One of two thin struts that run from the seat tube of a mountain bike frame down to the rear axle; this one is on the right.

Positions run down its centre line from the point beside the seat tube's axis. The line splays outward by 6.2 degrees.

- Seat tube: 28 mm in diameter, axis 19 mm inboard at 0, crossing at 59 degrees.
- Top tube: 25 mm, just beyond the upper end, on the inner side.
- A curved cap, 1 mm thick with a 20 mm outer radius, closes the upper end on the outside.
- A solid tip closes the foot from 439.3; its spigot is 11.4 mm in diameter and 8 long.
- Rear brake's cable hanger at 57; bridge to the other stay at 153; brake base at 254.
- Tyre: section radius 27 mm, its centre 40.1 mm from this line. Keep 5 mm clear.
- Loads: 870 N of compression; 400 N sideways from the brake.
- Joined hot, used wet. 10,000 a year.

The tyre limits the strut to 40.1 - 27 - 5 = 8.1 mm in radius. A plain 14 x 1.2 tube leaves 6.1 mm of clearance, and its 11.6 bore takes the tip's spigot with 0.1 mm a side for brass.

The brake decides the strength. Between bridge and foot, 400 N bends the tube by about 27 N m, and 27,000 / 142 = 190 MPa. Compression adds only 870 / 48 = 18 MPa. In 42CrMo4 that leaves room for the brake's twist and for local stress under its base.

At the top, a 28 mm cutter sinks a scallop 2 mm into the side, so the stay beds on the seat tube and gets a longer weld. A 25 mm cutter fits the end to the top tube. On the outside, a 40 mm cutter slants across at 23 degrees and leaves the flute that the cap follows.

The tip would seal the foot, so a 3 mm vent is drilled just above its spigot, on the wheel's side.

The model, in FreeCAD:

```python
"""Right seatstay."""

import FreeCAD as App
import Part
from FreeCAD import Vector
from math import atan2, cos, degrees, radians, sin

HEAD_ANGLE = 70.5
SEAT_ANGLE = 71.5
STAY_ANGLE = 130.5
FRONT_CENTRE, FRONT_AXLE_Z, FORK_LENGTH, FORK_OFFSET = 615, 12, 393.5, 36.5
REAR_AXLE = Vector(474, 0, 74)
REAR_HUB = 130
TOP_D = 25
TOP_ON_HEAD = 80
TOP_ON_SEAT = 464
SEAT_D = 28
STAY_D, STAY_WALL, STAY_ON_SEAT, STAY_SCALLOP, STAY_PAST = 14, 1.2, 458, 2, 8
STAY_GAP = 44
TIP_L = 24
TIP_SPIGOT = 8
TIP_OUT = 4
CAP_ANGLE = 23
CAP_AT = 3.5
FLUTE_D = 40
RING_D = 45

X, Y, Z = Vector(1, 0, 0), Vector(0, 1, 0), Vector(0, 0, 1)


def toward(angle):
    """Unit vector in the frame's plane, so many degrees up from +x."""
    return Vector(cos(radians(angle)), 0, sin(radians(angle)))


def line(a, b):
    """Place (x along it) and length of a line in the frame's plane."""
    slope = degrees(atan2((b - a).z, (b - a).x))
    return App.Placement(a, App.Rotation(Y, -slope)), (b - a).Length


def shift(x, y, z):
    """Placement that only moves."""
    return App.Placement(Vector(x, y, z), App.Rotation())


CRANK, FRONT_AXLE = Vector(0, 0, RING_D / 2), Vector(-FRONT_CENTRE, 0, FRONT_AXLE_Z)
HEAD_FOOT = FRONT_AXLE + toward(HEAD_ANGLE) * FORK_LENGTH + toward(HEAD_ANGLE - 90) * FORK_OFFSET
SEAT = App.Placement(CRANK, App.Rotation(Y, -SEAT_ANGLE))
TOP, TOP_L = line(HEAD_FOOT + toward(HEAD_ANGLE) * TOP_ON_HEAD, CRANK + toward(SEAT_ANGLE) * TOP_ON_SEAT)
STAY_FOOT = REAR_AXLE + toward(STAY_ANGLE) * STAY_GAP
STAYS, STAY_RUN = line(CRANK + toward(SEAT_ANGLE) * STAY_ON_SEAT, STAY_FOOT)
STAY_Y = (SEAT_D + STAY_D) / 2 - STAY_SCALLOP
STAY_SPLAY = degrees(atan2(REAR_HUB / 2 + TIP_OUT - STAY_Y, STAY_RUN))
STAY_L = STAY_RUN / cos(radians(STAY_SPLAY))
STAY = STAYS * App.Placement(Vector(0, STAY_Y, 0), App.Rotation(Z, STAY_SPLAY))


def cope(place, d):
    """The hole-saw cut that fits a tube's end to another tube."""
    saw = Part.makeCylinder(d / 2, 50, Vector(-25, 0, 0), X)
    saw.Placement = place
    return saw


CAP = App.Placement(Vector(CAP_AT, 0, 0), App.Rotation(Z, CAP_ANGLE))

# A flute for the cap, scallops that seat it on seat tube and top tube, and a vent near its foot.
own, end = STAY.inverse(), STAY_L - TIP_L
vent = Part.makeCylinder(3 / 2, 3, Vector(end - TIP_SPIGOT - 3, -STAY_D / 2, 0), Y)

start = Vector(-STAY_PAST, 0, 0)
outside = Part.makeCylinder(STAY_D / 2, end + STAY_PAST, start, X)
bore = Part.makeCylinder(STAY_D / 2 - STAY_WALL, end + STAY_PAST, start, X)

result = (
    outside.cut(bore)
    .cut(cope(CAP * shift(0, FLUTE_D / 2, 0), FLUTE_D))
    .cut(cope(own * SEAT * shift(STAY_ON_SEAT, 0, 0), SEAT_D))
    .cut(cope(own * TOP * shift(TOP_L - 25, 0, 0), TOP_D))
    .cut(vent)
    .removeSplitter()
)
Part.show(result)
```
